Close the upper end of a gas manifold for good. The manifold is an upright stainless tube, 25.4 mm square with 4 mm outside corner radii and a 6.35 mm wall, sawn square. That end face is your datum and your only neighbour.

Inside is natural gas at 20 mbar. The joint must be tight for the life of the grill, and an inspector should be able to see all of it. The end sits inside a warm burner case and is never opened again. One goes on each machine, 200 a year.

Pressure is no load here: 20 mbar on the 12.7 mm square opening is about 0.3 N. Tightness and an easy weld decide the piece.

A plug inside the bore would put the seam down in a corner. A plate on the end face, with the tube's own outline of 25.4 mm square and 4 mm corners, leaves one unbroken seam round the outside, where the torch reaches and the inspector looks. It also lines up by touch.

The plate is 3 mm 304, the tube's own kind of steel, so it welds without trouble. Thinner sheet melts back more easily while the 6.35 mm wall beneath it is still heating up. It is laser cut flat, with no hole or bend.

CAD program (CadQuery, mm):

```python
"""Manifold cap."""

import cadquery as cq

T3 = 3.04
MANIFOLD = 25.4
MANIFOLD_R = 4

result = (
    cq.Workplane("XY")
    .rect(MANIFOLD, MANIFOLD)
    .extrude(T3)
    .edges("|Z")
    .fillet(MANIFOLD_R)
)
```
